This arm joins one motor of a racing quadcopter to its frame. Distances run inboard from the motor's axis. The motor has four M2 screws in a cross at 45 degrees to the arm, one pair 12 mm apart and the other 16, and its 4 mm wide shaft end reaches 1.6 mm below its seat. An M3 foot screw sits at 45. Three M3 frame bolts sit at 78.5, 7 mm to each side, and at 89 on the centre line. Three 1.2 mm motor leads must pass from top to underside between motor and foot. At the root, a rubber lip 9.4 mm across is centred 75.1 inboard and 14.8 to one side. Thrust is 4.4 N upward, and a crash can put 168 N on the motor. We need 8,000 a year, for dry outdoor use, and carbon fibre can't be worked here.

The crash load sets the thickness. Glass-epoxy of 400 MPa is strong for its weight and is simply drilled and routed, so I use 5 mm sheet. The worst section is 70 mm from the motor, where a 14 x 11 mm lightening window leaves 9 mm of width. It breaks at 400 × (9 × 5²/6)/70 = 214 N, and 4 mm sheet would give only 137 N.

The arm is 20 mm wide, which just passes the rubber lip, and swells to a 28 mm round pad under the motor with 8 mm blends. The pad has a 7 mm hole for the shaft end. Its four screw holes are short radial slots that span both the 12 and 16 mm pairs, so the motor fits at any quarter turn.

A 16 x 5 mm slot, centred at 23, takes the leads down before the foot. Two narrow slots flank the foot hole. The outline is symmetrical, so one arm serves every corner.

The model, in build123d:

```python
"""Arm."""

from build123d import *

SIDES = (-1, 1)
M3_CLEAR = 3.2
ARM_T = 5
ARM_W, ARM_L, PAD_D, PAD_HOLE_D, PAD_BLEND, ROOT_R = 20, 93, 28, 7, 8, 3
ARM_BOLTS = [(78.5, -7), (78.5, 7), (89, 0)]
FOOT_AT = 45
LEAD_SLOT = (23, 16, 5)  # middle, length, width
SIDE_SLOT = (47, 18, 2.5)
SIDE_SLOT_Y = 6
ARM_WINDOW = (66, 14, 11)
MOUNT_RADII, MOUNT_ANGLE, MOUNT_SLOT_W = (6, 8), 45, 2.3  # 18 mm motor pattern: M2, 12 and 16 apart
WINDOW_R = 3

with BuildPart() as arm:
    with BuildSketch() as s:
        Circle(PAD_D / 2)
        Rectangle(ARM_L, ARM_W, align=(Align.MIN, Align.CENTER))
        fillet(s.vertices().filter_by_position(Axis.X, 1, PAD_D / 2), PAD_BLEND)
        fillet(s.vertices().group_by(Axis.X)[-1], ROOT_R)
        Circle(PAD_HOLE_D / 2, mode=Mode.SUBTRACT)
        with PolarLocations(sum(MOUNT_RADII) / 2, 4, MOUNT_ANGLE):
            SlotCenterToCenter(MOUNT_RADII[1] - MOUNT_RADII[0], MOUNT_SLOT_W, mode=Mode.SUBTRACT)
        with Locations((LEAD_SLOT[0], 0)):
            SlotOverall(*LEAD_SLOT[1:], mode=Mode.SUBTRACT)
        with Locations([(SIDE_SLOT[0], k * SIDE_SLOT_Y) for k in SIDES]):
            SlotOverall(*SIDE_SLOT[1:], mode=Mode.SUBTRACT)
        with Locations((ARM_WINDOW[0], 0)):
            RectangleRounded(*ARM_WINDOW[1:], WINDOW_R, mode=Mode.SUBTRACT)
    extrude(amount=ARM_T)
    with Locations(*ARM_BOLTS, (FOOT_AT, 0)):
        Hole(M3_CLEAR / 2)

result = arm.part
```
